On a robot's right gripper, one part must carry the servo, a roller lock and a pinion's bearing above a moving rack.

Datum: on the base plate, z = 0; x toward the fingertips.
- Pinion axis along y, at x = -45, z = 33.5.
- Bearing: 27 mm outside, y = -20.4 to -24.4.
- Lock: 27 mm in diameter, y = 2 to -11; its 30 mm flange bears at y = 2, and a flat on its top lies at z = 45.5. It must not turn.
- Rack: y = -11.6 to -19.6, top at z = 22.5, moving along x on a plate that fills z = 10 to 12.5 and y = 10.5 to -19.6.
- Servo end face at x = -80.25; M2.5 threads at y = 24.5 and 36.5, z = 25.5 and 41.5.
- Base: 3 mm dowels at (-45, -23.4) and (-82.75, 26.5); M2.5 screws at (-57, -23.4), (-33, -23.4), (-82.75, 21.5) and (-82.75, 14.5).
- Rack thrust 125 N; 1.5 N m on the axis.
- Every gram counts. Two a year.

Lock and pinion share a shaft, so they must share an axis. I put both in one 27.02 mm bore, made in one pass through a 32 mm barrel. Two M3 set screws from above keep the lock from turning.

The rack has to pass underneath, so the part is a bridge, milled from 6061-T6. The barrel stands on a foot beside the rack, and a 4 mm web joins it to a 5 mm wall that holds the servo by its end and stands on a second foot. The opening clears the rack by 0.8 mm at its top and sides.

The two dowels are 63 mm apart. Each takes half the thrust, 62.5 N, plus 125 × 17.2 / 62.6 = 34 N from its offset, so less than 100 N. The screws only clamp.

To save weight there are 12 mm holes in wall and web, and 8 mm ones in the barrel's foot.

CAD program (CadQuery, mm):

```python
"""Right servo post."""

import cadquery as cq

PITCH = {2.5: 0.45}
LEAD_IN = 0.3
SERVO_LONG, SERVO_DEEP, SERVO_HEAD, SERVO_PROUD, SERVO_END_HOLES = 46.5, 34, 11.25, 2, (16, 12)
RING_WIDE = 4
RING_PLAY = 0.02
LINK_HOLE = 3.03
PLATE_THIN = 2.5
CARRIAGE = (29, 20, 10)
MODULE = 1
PINION_TEETH = 24
PINION_X = -45
PINION_Y = 24.4
RACK_BAR = 8
RACK_HIGH = 10
RACK_Y = 15.6
RACK_PITCH_Z = CARRIAGE[2] + PLATE_THIN + RACK_HIGH - MODULE
PINION_Z = RACK_PITCH_Z + MODULE * PINION_TEETH / 2
LOCK_D = 27
LOCK_Y = -2
LOCK_SCREWS = (3, 9)
GRIPPER_HORN_Y = -11.5
POST_THICK, POST_BARREL, POST_WEB, POST_FOOT, POST_LEG, POST_HOLE, POST_FILLET = 5, 32, 4, 6, (-30, -11.5), 3, 5.5
POST_SCREWS, POST_LEG_HOLES = 12, (-26.5, -21.5, -14.5)  # from the barrel foot's dowel to its screws; the other foot's dowel and screws
POST_DOWEL, RACK_ROOM = (8, 6), 0.8  # the dowel's length and its hole's depth
POST_LIGHT, POST_FOOT_LIGHT = (12, -68, -14.5), (8, 6.5, 13)  # lightening holes: size, x in the web and y in the wall; size, spread and height in the barrel's foot

POST_X = PINION_X - (SERVO_LONG - SERVO_HEAD) - POST_THICK / 2
GRIPPER_SERVO_Y = GRIPPER_HORN_Y - SERVO_PROUD - SERVO_DEEP / 2
POST_INSIDE, POST_LOW, POST_WINDOW = PINION_Y - RING_WIDE, PINION_Z - POST_BARREL / 2, RACK_PITCH_Z + MODULE + RACK_ROOM
POST_DOWELS = [(PINION_X, POST_INSIDE + POST_FOOT / 2), (POST_X, POST_LEG_HOLES[0])]
POST_THREADS = [(PINION_X + end * POST_SCREWS, POST_DOWELS[0][1]) for end in (-1, 1)] + [(POST_X, y) for y in POST_LEG_HOLES[1:]]


def tap(body, points, d, deep):
    """Blind threads; the core hole runs three pitches further."""
    threads = cq.Workplane("XY").pushPoints(points).circle(d / 2).extrude(deep)
    cores = cq.Workplane("XY").pushPoints(points).circle((d - PITCH[d]) / 2).extrude(deep + 3 * PITCH[d])
    return body.cut(threads).cut(cores)


def servo_post():
    """Holds lock and pinion bearing in one bore, and the servo by its end; two dowels 63 apart take the rack's thrust. Drawn for the left gripper, with the brief's y reversed; the last lines mirror it."""
    r, outside, top = POST_BARREL / 2, POST_INSIDE + POST_FOOT, PINION_Z + POST_BARREL / 2
    near, far, back, face = PINION_X - r, PINION_X + r, POST_X - POST_THICK / 2, POST_X + POST_THICK / 2
    end, web = GRIPPER_SERVO_Y - SERVO_END_HOLES[1] / 2 - 4, LOCK_Y + POST_WEB

    barrel = (
        cq.Workplane("XZ", origin=(0, outside, 0))
        .moveTo(near, POST_LOW)
        .lineTo(far, POST_LOW)
        .lineTo(far, PINION_Z)
        .threePointArc((PINION_X, top), (near, PINION_Z))
        .close()
        .extrude(outside - LOCK_Y)
    )
    wall = (
        cq.Workplane("XY", origin=(0, 0, POST_LOW))
        .moveTo(back, end)
        .lineTo(face, end)
        .lineTo(face, LOCK_Y - POST_FILLET)
        .tangentArcPoint((face + POST_FILLET, LOCK_Y), relative=False)
        .lineTo(PINION_X, LOCK_Y)
        .lineTo(PINION_X, web)
        .lineTo(back + POST_FILLET, web)
        .tangentArcPoint((back, web - POST_FILLET), relative=False)
        .close()
        .extrude(top - POST_LOW)
    )
    foot = cq.Workplane("XY", origin=(near, POST_INSIDE, 0)).box(POST_BARREL, POST_FOOT, POST_LOW, centered=False)
    leg = cq.Workplane("XY", origin=(back, POST_LEG[0], 0)).box(POST_THICK, POST_LEG[1] - POST_LEG[0], POST_LOW, centered=False)
    window_y = RACK_Y - RACK_BAR / 2 - RACK_ROOM
    window = cq.Workplane("XY", origin=(near, window_y, 0)).box(POST_BARREL, POST_INSIDE - window_y, POST_WINDOW, centered=False)
    post = barrel.union(wall).union(foot).union(leg).cut(window)

    # A fitting hole with a lead-in chamfer.
    bore = cq.Workplane("XZ", origin=(PINION_X, outside, PINION_Z)).circle((LOCK_D + RING_PLAY) / 2).extrude(outside - LOCK_Y)
    post = post.cut(bore)
    post = post.faces(">Y").edges("%CIRCLE").edges(cq.selectors.RadiusNthSelector(0)).chamfer(LEAD_IN)

    lock_screws = (
        cq.Workplane("XY", origin=(PINION_X, LOCK_Y, top))
        .pushPoints([(0, y) for y in LOCK_SCREWS])
        .circle(3 / 2)
        .extrude(-r)
    )
    servo_screws = (
        cq.Workplane("YZ", origin=(back, GRIPPER_SERVO_Y, PINION_Z))
        .rarray(SERVO_END_HOLES[1], SERVO_END_HOLES[0], 2, 2)
        .circle(POST_HOLE / 2)
        .extrude(POST_THICK)
    )
    wall_light = (
        cq.Workplane("YZ", origin=(back, 0, PINION_Z))
        .pushPoints([(GRIPPER_SERVO_Y, 0), (POST_LIGHT[2], 0)])
        .circle(POST_LIGHT[0] / 2)
        .extrude(POST_THICK)
    )
    web_light = cq.Workplane("XZ", origin=(POST_LIGHT[1], web, PINION_Z)).circle(POST_LIGHT[0] / 2).extrude(POST_WEB)
    foot_light = (
        cq.Workplane("XZ", origin=(PINION_X, outside, POST_FOOT_LIGHT[2]))
        .pushPoints([(side * POST_FOOT_LIGHT[1], 0) for side in (-1, 1)])
        .circle(POST_FOOT_LIGHT[0] / 2)
        .extrude(POST_FOOT)
    )
    dowels = cq.Workplane("XY").pushPoints(POST_DOWELS).circle(LINK_HOLE / 2).extrude(POST_DOWEL[1])
    for holes in (lock_screws, servo_screws, wall_light, web_light, foot_light, dowels):
        post = post.cut(holes)
    return tap(post, POST_THREADS, 2.5, 7)


result = servo_post().mirror("XZ")
```
